Two shafts in a robot's wrist are linked through an idler, and each carries one of these gears. That makes 1,600 a year for 800 robots.

Datum: the outer face of a 15 × 32 × 9 mm ball bearing on the same shaft.

- Shaft: 15.011 mm, with a key 5 mm wide and 16 mm long, centred at 9 mm and standing 2 mm out.
- A second bearing of that size begins at 18 mm. Thrust on the shaft must pass through the gear to its inner ring, which is 20.6 mm across; the first bearing must stay free of it.
- Idler: module 2, 46 teeth, from 4 to 16 mm, 82 mm away.
- Another gear, 76 mm across, ends at the datum. The cover leaves 83 mm across, up to 19 mm.
- Peak torque 51 N m, either way, in grease.

The idler and its distance leave 36 teeth of module 2. At 51 N m the teeth carry 51 / 0.036 = 1,420 N, about 157 MPa at the root over 12 mm of width. That suits case-hardened 16MnCr5, turned, hobbed and ground.

The torque reverses, so the gear must not work on its key. Its bore is 14.975 mm, 0.036 tight on the shaft. With a friction of 0.12, the 12 mm under the toothed disc alone grip at roughly 120 N m; the key is a second safeguard.

The hub is also a spacer. It runs from 0.15 to 18 mm, so it bears on the outer bearing and stays just clear of the inner one. Its ends are 20.4 mm across and touch only the inner ring. Between them 30 mm steps stiffen the hub, and the disc stands 4 mm off the neighbouring gear.

A closed keyway would leave a skin of only 0.1 to 0.4 mm over it at both 20.4 mm ends, and less at their chamfers. Once hardened, that skin would crack off into the grease. So the keyway is open outward through both ends, 5 mm wide, up to the 30 mm steps. It is broached, and its ends are milled open, before hardening; the rest of the outer end still bears the thrust.

The model, in build123d:

```python
"""Bend gear. Its axis is z, and the brief's datum lies at z = 88."""

import math
from collections import namedtuple
from build123d import *

END_PLAY = 0.15  # beside a bearing that is shut in
HUB = 0.025
LEAD = 0.8  # lead-in chamfer
BACKLASH = 0.1
KEYWAY = {5: (3, 2.3, 5), 6: (3.5, 2.8, 6), 8: (3.1, 2, 5), 10: (5, 3.3, 8)}  # DIN 6885, by width: depth in shaft and in hub, height; 8 is the low form, for tubes
CUT = Mode.SUBTRACT
Seat = namedtuple("Seat", "name at d mouth floor cored hole fit island", defaults=(0, 0, False, 0))  # cored: open above the floor; hole: open through it; island: left standing
Spigot = namedtuple("Spigot", "name at d mouth floor outer")
Flat = namedtuple("Flat", "name at box mouth floor corner", defaults=(0,))  # with a corner radius, the tool stays inside the box
Pocket = namedtuple("Pocket", "name at box mouth floor corner")  # closed all round; its length lies along x
Keyseat = namedtuple("Keyseat", "d width length middle")
Gear = namedtuple("Gear", "module teeth z0 z1")
Mitre = namedtuple("Mitre", "teeth face key tips front hub")  # tips, front: the levels at which its teeth and its body begin; hub: its outline from the heel round into the bore


def polar(r, angle, centre=(0, 0)):
    return centre[0] + r * math.cos(math.radians(angle)), centre[1] + r * math.sin(math.radians(angle))


def corners_of(w, h, r=None, centre=(0, 0)):
    return [(centre[0] + i * w / 2, centre[1] + j * h / 2, *([r] if r else [])) for i, j in ((-1, -1), (1, -1), (1, 1), (-1, 1))]


def sign(v):
    return 1 if v > 0 else -1


def broken(points, edge=0.5):
    """A turned outline (d, z), running anticlockwise, with its square outside corners chamfered."""
    out, p = [], [Vector(d / 2, z) for d, z in points]
    for a, b, c in zip(p[-1:] + p, p, p[1:] + p[:1]):
        u, v = (b - a).normalized(), (c - b).normalized()
        size = round(min(edge, 0.4 * (b - a).length, 0.4 * (c - b).length), 1)
        out += [b - u * size, b + v * size] if b.X > 0 and u.cross(v).Z > 0.99 else [b]
    return [(round(2 * q.X, 3), round(q.Y, 3)) for q in out]


def stepped(start, outside, inside=(), edge=0.5):
    """A turned outline from steps (d, level where the step ends), outside and in the bore."""
    def run(steps):
        points = [(d, z) for (d, end), begin in zip(steps, [start, *(s[1] for s in steps)]) for z in (begin, end)]
        return [p for p in points if points.count(p) == 1]
    return broken(run(outside) + run(inside or [(0, outside[-1][1])])[::-1], edge)


WRIST_Z = 36
MODULE = 2
MOUTH_BEARING = 37
COVER_BEARING = 106
SMALL_MITRE = Mitre(24, 10, 5, 16.5, 18.5, [(30, 27), (30, MOUTH_BEARING - 1.5), (21, MOUTH_BEARING - 1.5), (21, MOUTH_BEARING), (15 - HUB, MOUTH_BEARING)])
CROSS_COLLAR = 40  # the small mitre's mate sits against a collar of the cross shaft
CROSS_MITRE = SMALL_MITRE._replace(key=6, hub=[(33, 27), (33, CROSS_COLLAR), (20 - HUB, CROSS_COLLAR)])
SLEEVE_TEETH = Gear(MODULE, WRIST_Z, 76, 88)
BEND_GEAR_TEETH = Gear(MODULE, WRIST_Z, 92, 104)
BEND_GEAR = stepped(SLEEVE_TEETH.z1 + END_PLAY, [(20.4, 89), (30, BEND_GEAR_TEETH.z0), (76, BEND_GEAR_TEETH.z1), (30, 105), (20.4, COVER_BEARING)], [(15 - HUB, COVER_BEARING)])  # its hub passes the mitres' thrust on to the bearing in the cover
OPEN_ENDS, OPEN_TO = [(SLEEVE_TEETH.z1, 89), (105, COVER_BEARING + 1)], 11  # the hub's ends are too thin to close over the keyway: levels, and a radius outside them
GEAR_KEY = Keyseat(15, 5, 16, 97)
CROSS_KEYS = [Keyseat(20, CROSS_MITRE.key, 20, 29.5), GEAR_KEY]


def outline(corners, at=Plane.XY):
    """A sketch through corners (u, v) or (u, v, radius)."""
    p, runs = [Vector(c[0], c[1]) for c in corners], []
    for a, b, c, given in zip(p[-1:] + p, p, p[1:] + p[:1], corners):
        if len(given) < 3:
            runs.append([b])
            continue
        u, v = (a - b).normalized(), (c - b).normalized()
        half = math.radians(u.get_angle(v)) / 2
        runs.append([b + u * (given[2] / math.tan(half)), b + (u + v).normalized() * (given[2] / math.sin(half) - given[2]), b + v * (given[2] / math.tan(half))])
    edges = []
    for run, after in zip(runs, runs[1:] + runs[:1]):
        edges += [Edge.make_three_point_arc(*run)] if len(run) > 1 else []
        edges.append(Edge.make_line(run[-1], after[0]))
    return at * Face(Wire(edges))


def half_section(points, at=Plane.XY):
    """The sketch of a turned outline (d, z) or (d, z, radius)."""
    return outline([(p[0] / 2, *p[1:]) for p in points], Plane(at.origin, at.x_dir, -at.y_dir))


def prism(corners, z0, z1, at=Plane.XY, mode=Mode.ADD):
    return extrude(outline(corners, at.offset(z0)), abs(z1 - z0), dir=at.z_dir * sign(z1 - z0), mode=mode)


def pilot(f):
    """The stock drill that goes before a tap or reamer."""
    d = f.d - (f.pitch or 0.25)
    return round(d + 0.01, 1) if d < 13 else round(2 * d - 0.01) / 2


def cutter(f):
    """The outline (d, depth) of one hole or seat."""
    d, depth = f.d, abs(f.floor - f.mouth)
    if isinstance(f, Spigot):
        return [(d - 2 * LEAD, 0), (d, LEAD), (d, depth), (f.outer, depth), (f.outer, 0)]
    if isinstance(f, Seat):
        return [(f.island, 0), *([(d + 2 * LEAD, 0), (d, LEAD)] if f.fit else [(d, 0)]), (d, depth), (f.island, depth)]
    if f.kind == "dot":
        return [(0, -1), (d, -1), (d, depth), (0, depth + 0.3 * d)]
    if f.kind in ("tap", "ream"):
        core, end = pilot(f), depth + (2 * f.pitch or 1)
        return [(0, 0), (d, 0), (d, depth), (core, depth), (core, end), (0, end + 0.3 * core)]
    return [(0, 0), (d, 0), (d, depth), (0, depth)]


def machine(*features):
    """Cuts faces, seats and holes into the part that is being built."""
    for f in features:
        if isinstance(f, (Flat, Pocket)):
            u0, v0, u1, v1 = f.box
            prism(corners_of(u1 - u0, v1 - v0, f.corner, ((u0 + u1) / 2, (v0 + v1) / 2)), f.mouth, f.floor, f.at, CUT)
            continue
        tool = Solid.revolve(half_section([(d, f.mouth + sign(f.floor - f.mouth) * z) for d, z in cutter(f)]), 360, Axis.Z)
        with Locations(*[f.at.location * Pos(*spot) for spot in ([(0, 0)] if isinstance(f, (Seat, Spigot)) else f.spots)]):
            add(tool, mode=CUT)


def keyway(bore, width, z0, z1):
    prism([(0, -width / 2), (bore / 2 + KEYWAY[width][1], -width / 2), (bore / 2 + KEYWAY[width][1], width / 2), (0, width / 2)], z0, z1, mode=CUT)


def key_plane(k):
    return Plane((k.d / 2 - KEYWAY[k.width][0], 0, k.middle), (0, 0, 1), (1, 0, 0))


def key_sketch(k, at=Plane.XY):
    with BuildSketch(at, mode=Mode.PRIVATE) as slot:
        SlotOverall(k.length, k.width)
    return slot.sketch


def tooth_ring(g):
    """The sketch of what lies outside 20 degree involute teeth; one tooth points along x."""
    pitch, alpha = g.module * g.teeth / 2, math.radians(20)
    root, tip = pitch - 1.25 * g.module, pitch + 1.05 * g.module

    def flank(r, k, side):
        roll = math.acos(min(pitch * math.cos(alpha) / r, 1))
        half = (math.pi * g.module / 2 - BACKLASH) / (2 * pitch) + math.tan(alpha) - alpha - math.tan(roll) + roll
        return (*polar(r, 360 * k / g.teeth + side * math.degrees(half)), g.z0)
    edges = []
    for k in range(g.teeth):
        edges += [Edge.make_three_point_arc(*(flank(r, k, -1) for r in (root, pitch, tip))), Edge.make_line(flank(tip, k, -1), flank(tip, k, 1)),
                  Edge.make_three_point_arc(*(flank(r, k, 1) for r in (tip, pitch, root))), Edge.make_line(flank(root, k, 1), flank(root, k + 1, -1))]
    return Face(Wire.make_circle(tip + 2, Plane.XY.offset(g.z0)), [Wire(edges)])


def span(points):
    return min(p[1] for p in points), max(p[1] for p in points)


points = BEND_GEAR
features = ()
teeth = BEND_GEAR_TEETH
key = CROSS_KEYS[1].width
keyseats = ()

with BuildPart() as piece:
    revolve(half_section(points), Axis.Z)
    if teeth:
        extrude(tooth_ring(teeth), teeth.z1 - teeth.z0, dir=(0, 0, 1), mode=CUT)
    if key:
        keyway(min(p[0] for p in points), key, *span(points))
        for z0, z1 in OPEN_ENDS:
            prism([(0, -key / 2), (OPEN_TO, -key / 2), (OPEN_TO, key / 2), (0, key / 2)], z0, z1, mode=CUT)
    for k in keyseats:
        extrude(key_sketch(k, key_plane(k)), k.width, mode=CUT)
    machine(*features)

result = piece.part
```
